- Closes the body of a small folding quadcopter from above, over electronics that shed about 1.8 W.
- Datum: centreline, y aft from the nose, z up from the ground; mm.
- Hull below: same plan, 75 wide at y 52 to 55, 45 at the waist from y 74 to 84, 67 at the tail, ending at y 128.5; wall 1.3. Seam at z 47 up to y 19, 50.2 at y 24.5, 50.8 at y 40, 49 from y 53 to 72, falling to 34.5 from y 102. A 0.9 lip stands on the hull from y 63 to 98.
- Four 1.7 thread-forming screws come from below, seats at (±25.2, 19.6, 42.5) and (±24, 120.3, 32.8).
- On top: a trim strip with 2 mm pegs at y 55 and 94; a button's 2.5 mm stem at y 78.2.
- Lights under (±25.5, 32.5).
- Folded arms rest on the flanks at x ±33.7, y 104 to 118.
- Leads reach z 53; stay below z 60.
- 200,000 a year.

The shell must be light, close tightly on a stepped seam and let warm air out. I mould it in ABS, parted along the seam, with a 1.05 mm roof and 1.1 mm sides. The roof is crowned, which stiffens it at that thickness. Plates raised by more than 0.4 mm are followed inside, so the wall stays even.

The seam is located in two ways. Along the waist, where the shell's side is deep, a rebate takes the hull's lip. At the shoulders and the tail, where the shell is nearly flat, tongues reach 1.3 mm down inside the hull's wall.

Four 3.6 mm bosses hang from the roof to the screw seats, with 1.35 mm pilots 6 mm deep, so no screw shows on top. Ten gills and eight tail slots, all 1.1 mm wide, give about 72 mm² for the air. The shoulders have windows over the lights. The button's hole is 3 mm, so its stem runs free.

The part in CadQuery (millimetres):

```python
"""Top shell."""

import math
import cadquery as cq

WIDTH = 75
HEIGHT = 60
WALL = 1.0
HULL_WALL = 1.3
DRAFT = 0.7  # walls
PIN_DRAFT = 0.6  # bosses, ribs and bores
CORNER = 0.5
GAP = 0.1  # on each side, between mouldings that sit in each other
BIG_PILOT = 1.35
BIG_BOSS = 3.6
LONG_SCREW = 6


def whole(half):
    """An outline from its +x half."""
    return [*half, *[(-x, *rest) for x, *rest in half[::-1] if x]]


TAIL_Y, WING_X = 128.5, 33.6
PLAN = whole([(0, -4, 41), (20.5, 6.3), (21, 9), (26.7, 11.5), (35.7, 35.2, 120), (WIDTH / 2, 52.5, 20), (WIDTH / 2, 55), (24.5, 66.5), (22.5, 74), (22.5, 84),
              (24, 94), (WING_X, 104), (WING_X, 117.6), (31.3, 125.3), (20, TAIL_Y)])
NOSE_SEAM, TAIL_SEAM = 47, 34.5
SEAM = [(-60, NOSE_SEAM), (19, NOSE_SEAM), (24.5, 50.2), (40, 50.8), (53, 49), (72, 49), (102, TAIL_SEAM), (190, TAIL_SEAM)]  # y, z
KEEL_X = 19.5
CANOPY = [(-9, 42, 22, 0.5), (2, 48.4, 22, 0.5), (12, 52.6, 22, 0.42), (23, 55.6, 22, 0.3), (34, 57.3, 22, 0.31), (45, 57.8, 22, 0.35), (56, 57.4, 22, 0.4),
          (68, 56.1, 21.5, 0.55), (81, 54.2, 21, 0.75), (95, 51.8, 21, 0.88), (108, 50, 21, 0.9), (121, 47.6, 21, 0.88), (134, 43.8, 21, 0.85)]
CROWN, ROOF, SKIRT = 1.9, 1.05, 1.1  # fall from the middle to the ridge; the roof's thickness, measured upright; that of the side wall and the hump
HOOD = whole([(20.2, -6), (20.2, 7), (21.7, 19), (21.7, 28.4), (20.8, 36.3), (0, 21.2)]), 0.5  # outline, rise
CHEVRON = whole([(0, 22.9), (21.2, 38.6), (21.4, 44.8), (9.2, 39.5), (4.3, 44.2)]), 1.4
SIDE_PLATE = [(7.6, 44.5), (10.6, 41.9), (21.2, 46.6), (23.6, 52), (20.9, 66), (19.7, 79.4), (20.4, 92.5), (9, 101), (6.4, 88), (6.4, 70), (7.6, 65.5)], 0.8
SHOULDER_PLATE = [(26.3, 31.2), (36, 22), (44, 50), (34, 65), (24.8, 51.2), (26.5, 46.4)], 0.6
SHOULDER_RIM = [(30.4, 58.6), (33, 63), (24, 69.5), (22.3, 66)], 0.35
TAIL_PLATE = [(8.4, 106.6), (20.3, 102), (20.6, 124.5), (10.6, 126)], 0.5
NOSE_PLATE = [(22.2, 8), (34, 8), (34, 16.2), (22.2, 27.8)], 0.35
TAIL_RAMP = [(8.4, 106.9), (7.6, 101.9), (20.3, 95.6), (20.3, 102.3)]
TAIL_RAMP_FACE = [(7.6, 101.9, 50.65), (20.3, 95.6, 50.05), (14.3, 104.3, 50.2)]
HUMP_PLAN = whole([(5.6, 107.4), (9, 124.5)])
HUMP_ARCH = [(105, 50.6), (115, 51.4), (127, 46.2)]  # y, z
GILL_X, GILL_Y, GILL_PITCH, GILLS, GILL_LENGTH, VENT_WIDTH = 17, 68.5, 2.4, 5, 3.8, 1.1
TAIL_VENTS, TAIL_VENT_LENGTH, TAIL_VENT_ANGLE = [(12.6, 114.2), (15.5, 111.2), (16, 116.4), (18.7, 113.4)], 4, 62
SHOULDER_LIGHT = [(22.8, 28.2), (28.7, 22.3), (29.9, 25.6), (25.3, 30.7), (25.5, 45.8), (23, 44.8)]
SPINE_PEGS = (55, 94)
PEG_D = 2
BUTTON_Y = 78.2
BUTTON_STEM = 2.4
HEAD_PILLAR, TAIL_PILLAR, HEAD_PILLAR_Z = (25.2, 19.6), (24, 120.3), 42.5
DECK_Z = 31.8
LIP_H, LIP_IN, LIP_Y, TONGUE_H, TONGUES_Y = 0.9, 0.55, (63, 98), 1.3, ((30, 50), (105.5, 116))


def corners(outline):
    """Each corner (x, y) or (x, y, radius), counter-clockwise: its place, its radius, and the ways in and out."""
    if sum(a[0] * b[1] - a[1] * b[0] for a, b in zip(outline, [*outline[1:], outline[0]])) < 0:
        outline = outline[::-1]
    points = [cq.Vector(c[0], c[1], 0) for c in outline]
    for k, (point, corner) in enumerate(zip(points, outline)):
        yield point, (*corner, 0)[2], (point - points[k - 1]).normalized(), (points[(k + 1) % len(points)] - point).normalized()


def inset(outline, by, least=0.2):
    """The outline moved inward; its round corners keep a least radius."""
    moved = []
    for point, radius, come, go in corners(outline):
        point = point + cq.Vector(0, 0, 1).cross(come + go) * (by / (1 + come.dot(go)))
        moved.append((point.x, point.y, radius and max(radius - by * math.copysign(1, come.cross(go).z), least)))
    return moved


def contour(outline, z=0.0):
    """The outline as lines and arcs at height z."""
    turns = []
    for point, radius, come, go in corners(outline):
        point, half = point + cq.Vector(0, 0, z), come.getAngle(go) / 2
        reach = radius * math.tan(half)
        middle = point + (go - come).normalized() * (radius * (1 / math.cos(half) - 1)) if radius else None
        turns.append((point - come * reach, middle, point + go * reach))
    edges = []
    for (start, middle, end), following in zip(turns, [*turns[1:], turns[0]]):
        if middle is not None:
            edges.append(cq.Edge.makeThreePointArc(start, middle, end))
        edges.append(cq.Edge.makeLine(end, following[0]))
    return cq.Wire.assembleEdges(edges)


def prism(outline, z0, z1, draft=0.0, base=0.0):
    """The outline drawn from z0 to z1, narrowing toward z1; with a draft it has its own size at base."""
    if not draft:
        face = cq.Face.makeFromWires(contour(outline, z0))
        return cq.Workplane(obj=cq.Solid.extrudeLinear(face, cq.Vector(0, 0, z1 - z0)))
    slope = math.copysign(math.tan(math.radians(draft)), z1 - z0)
    sections = [contour(inset(outline, (z - base) * slope), z) for z in (z0, z1)]
    return cq.Workplane(obj=cq.Solid.makeLoft(sections, True))


def slab(profile, reach=90):
    """A side profile (y, z) drawn right across."""
    return cq.Workplane("YZ").polyline(profile).close().extrude(reach, both=True)


def post(at, root, tip, d, draft=PIN_DRAFT):
    """An upright boss or core pin, d across at its tip."""
    high = abs(tip - root)
    cone = cq.Solid.makeCone(d / 2 + high * math.tan(math.radians(draft)), d / 2, high,
                             cq.Vector(at[0], at[1], root), cq.Vector(0, 0, math.copysign(1, tip - root)))
    return cq.Workplane(obj=cone)


def lead_in(at, z, d, way, size=0.3):
    """The chamfer at the mouth of a hole that runs from z along way."""
    return post(at, z - way * 0.05, z + way * size, d, 45)


def both(feature):
    """A feature of the +x side, and its twin."""
    return feature.mirror("YZ", union=True)


def canopy(drop=0.0):
    """All under the crowned roof and its two bevels, lowered by drop."""
    sections = []
    for y, top, ridge, slope in CANOPY:
        top, ridge = top - drop, ridge - drop * (math.hypot(1, slope) - 1) / slope
        eave = top - CROWN - slope * (44 - ridge)
        points = [cq.Vector(*p) for p in ((ridge, y, top - CROWN), (44, y, eave), (44, y, 5), (-44, y, 5), (-44, y, eave), (-ridge, y, top - CROWN))]
        crown = cq.Edge.makeThreePointArc(points[-1], cq.Vector(0, y, top), points[0])
        sections.append(cq.Wire.assembleEdges([crown, *(cq.Edge.makeLine(a, b) for a, b in zip(points, points[1:]))]))
    return cq.Workplane(obj=cq.Solid.makeLoft(sections))


def under_seam(lift=0.0):
    return slab([*((y, z + lift) for y, z in SEAM), (SEAM[-1][0], -60), (SEAM[0][0], -60)])


def between(y0, y1):
    """All between two stations along the body."""
    return cq.Workplane("XY", origin=(0, (y0 + y1) / 2, -10)).rect(2 * WIDTH, y1 - y0).extrude(90)


def seam_lip(by=0.0):
    """Along the waist the inner half of the hull's wall rises into a rebate of the top shell."""
    return (
        prism(inset(PLAN, LIP_IN + GAP - by), 30, HEIGHT)
        .intersect(between(LIP_Y[0] - 2 * by, LIP_Y[1] + 2 * by))
        .intersect(under_seam(LIP_H + by))
    )


def seam_tongues():
    """At the shoulders and the tail, where the top shell is nearly flat, its tongues reach down inside the hull's wall."""
    band = prism(inset(PLAN, WALL / 2 + 2 * GAP), 30, HEIGHT).cut(prism(inset(PLAN, HULL_WALL + 2 * GAP + WALL), 29, HEIGHT + 1, DRAFT, base=40))
    hull_wall = under_seam().cut(prism(inset(PLAN, HULL_WALL + GAP), HEIGHT, 29, DRAFT, base=NOSE_SEAM))
    room = shell_body(WALL / 2)
    return [band.intersect(between(*span)).cut(hull_wall).cut(under_seam(-TONGUE_H)).intersect(room) for span in TONGUES_Y]


def hump(by=0.0):
    """The arched cover at the tail."""
    start, middle, end = [(y, z - by) for y, z in HUMP_ARCH]
    return (
        cq.Workplane("YZ")
        .moveTo(*start)
        .threePointArc(middle, end)
        .lineTo(end[0], 40)
        .lineTo(start[0], 40)
        .close()
        .extrude(KEEL_X, both=True)
        .intersect(prism(inset(HUMP_PLAN, by), 41, HEIGHT, 2, base=50))
    )


def shell_body(by=0.0):
    """The top shell as a solid, or the room that lies by inside it."""
    body = canopy(by / WALL * ROOF)
    for (outline, rise), paired in ((HOOD, False), (CHEVRON, False), (SIDE_PLATE, True), (SHOULDER_PLATE, True), (SHOULDER_RIM, True), (TAIL_PLATE, True), (NOSE_PLATE, True)):
        if not by or rise > 0.4:
            plate = prism(inset(outline, by), 36, 70)
            if paired:
                plate = both(plate)
            body = body.union(plate.intersect(canopy(by / WALL * ROOF - rise)))
    if not by:
        # The facets that lead up to the tail plates
        a, b, c = [cq.Vector(*p) for p in TAIL_RAMP_FACE]
        under_facet = cq.Workplane(cq.Plane(origin=a, normal=(b - a).cross(c - a))).rect(90, 90).extrude(-60)
        body = body.union(both(prism(TAIL_RAMP, 40, 70).intersect(under_facet)))
    body = body.union(hump(by / WALL * SKIRT))
    return body.intersect(prism(inset(PLAN, by / WALL * SKIRT), 30 - by, 70, DRAFT, base=NOSE_SEAM))


def shell_room():
    """The room inside the top shell, rounded where the roof meets the deep walls of the waist and the tail."""
    return (
        shell_body(WALL)
        .faces()
        .filter(lambda face: abs(face.normalAt().z) < 0.1 and face.BoundingBox().zmin < TAIL_SEAM and face.Center().y > LIP_Y[0] + 3)
        .edges()
        .filter(lambda edge: edge.BoundingBox().zmin > DECK_Z)
        .fillet(CORNER)
    )


def make_top_shell():
    shell = shell_body().cut(shell_room()).cut(under_seam()).cut(seam_lip(GAP))
    for tongue in seam_tongues():
        shell = shell.union(tongue)
    # Screw bosses
    for at, foot in ((HEAD_PILLAR, HEAD_PILLAR_Z), (TAIL_PILLAR, DECK_Z + WALL)):
        shell = shell.union(both(post(at, HEIGHT, foot, BIG_BOSS)).intersect(canopy(ROOF / 2)))
        shell = shell.cut(both(post(at, foot, foot + LONG_SCREW, BIG_PILOT))).cut(both(lead_in(at, foot, BIG_PILOT, 1)))
    # Windows for the shoulder lights
    shell = shell.cut(both(prism(SHOULDER_LIGHT, 48, 70)))
    # Gills and tail vents
    vents = (
        cq.Workplane("XY", origin=(0, 0, 40))
        .pushPoints([(GILL_X - 0.3 * k, GILL_Y + GILL_PITCH * k) for k in range(GILLS)])
        .slot2D(GILL_LENGTH, VENT_WIDTH)
        .pushPoints(TAIL_VENTS)
        .slot2D(TAIL_VENT_LENGTH, VENT_WIDTH, TAIL_VENT_ANGLE)
        .extrude(30)
    )
    holes = (
        cq.Workplane("XY", origin=(0, 0, 40))
        .pushPoints([(0, BUTTON_Y)])
        .circle(BUTTON_STEM / 2 + 0.3)
        .pushPoints([(0, y) for y in SPINE_PEGS])
        .circle(PEG_D / 2 + GAP)
        .extrude(30)
    )
    return shell.cut(both(vents)).cut(holes)


result = make_top_shell()
```
